At the head of a ladder, a person steps forward onto a deck 3 m up and needs something to hold on either hand. This rail runs from the deck to the ladder's stile.

Datum: the middle of the upper face of an 80 mm square foot plate on the deck.
- The rail starts there, upright.
- It ends against the stile's 30 mm side, 340 mm toward the ladder and 1153 mm up. The stile's corners are rounded to 6 mm.
- Above the deck the stile is tied only to the ladder's safety cage and to this rail with its bar, not to the machine.
- A 25 mm bar from the stile meets the upright part 378 mm up.
- A person's pull counts as 500 N at the worst point.
- It must be comfortable to grip, with no corner to catch a sleeve.

Two a machine, 40 a year.

A hand should slide from the upright part to the level part without letting go, so the rail is one tube with one bend. S235 tube of 32 mm fills a grip and nearly matches the stile's 30 mm side. The bend has a 70 mm radius on the centreline, a little over two diameters.

If the stile stood firm, the upright part would be held at both ends, and a pull of 500 N at its middle would give at most 500 × 1153/4 = 144 Nm. A 2.5 mm wall would do for that: its section modulus is 1586 mm³, so the stress is 91 MPa. For a sideways pull at the bend, the 340 mm level part would see 170 Nm and 107 MPa.

But the stile's top bends sideways too, so the upright part must be able to take that pull alone: 500 × 1153 = 577 Nm at the foot. With a 2.5 mm wall that is 363 MPa, and S235 yields at 235. Such a rail holds only if the stile takes over a third of the pull, and I do not count on that, nor on the cross-bar. So the wall is 6 mm: the section modulus is then 2726 mm³ and the stress 211 MPa. A pull close to the stile also twists the foot, by 500 × 340 = 170 Nm, and the two together come to 218 MPa.

The lower end is cut square and stands on the foot plate. The other meets the stile. Cut square, it would leave a gap of up to 6 mm on either side at the stile's rounded corners, which is hard to weld and can catch a sleeve. So this end is shaped to the stile, with its sides 6 mm longer, and is welded all round. The weld also fills the 1 mm step on either side, where the tube is wider than the stile. The same piece serves on either hand.

CAD program (CadQuery, mm):

```python
"""Grab rail. x runs toward the ladder, z up from the floor; the foot plate's datum lies at x = 3220, y = 0, z = 3082."""

import cadquery as cq

FOOT_TOP_Z = 1240
JOINT_T = 25
POST_L = 1310
POST_Z = FOOT_TOP_Z + 2 * JOINT_T
GIRDER_H = 400
BEAM_Z = POST_Z + POST_L + 2 * JOINT_T
BEAM_TOP = BEAM_Z + GIRDER_H
SEAT_T = 20
STANCHION_D = 32
STANCHION_WALL = 6  # the upright part takes a person's pull alone
SHOE_T = 12
STANCHION_Z = BEAM_TOP + SEAT_T + SHOE_T
LADDER_X = 3580
STILE = (40, 30)
STILE_R = 6  # its rounded corners
GRAB_X, GRAB_Z, GRAB_R = 3220, (3460, 4235), 70

path = (
    cq.Workplane("XZ")
    .moveTo(GRAB_X, STANCHION_Z)
    .lineTo(GRAB_X, GRAB_Z[1] - GRAB_R)
    .tangentArcPoint((GRAB_X + GRAB_R, GRAB_Z[1]), relative=False)
    .lineTo(LADDER_X - STILE[0] / 2 + STILE_R, GRAB_Z[1])  # long enough to reach round the stile's corners
)
part = (
    cq.Workplane("XY", origin=(GRAB_X, 0, STANCHION_Z))
    .circle(STANCHION_D / 2)
    .circle(STANCHION_D / 2 - STANCHION_WALL)
    .sweep(path)
)

# the upper end is shaped to the stile
stile = (
    cq.Workplane("XY", origin=(LADDER_X, 0, GRAB_Z[1] - STANCHION_D))
    .rect(*STILE)
    .extrude(2 * STANCHION_D)
    .edges("|Z")
    .fillet(STILE_R)
)

result = part.cut(stile)
```
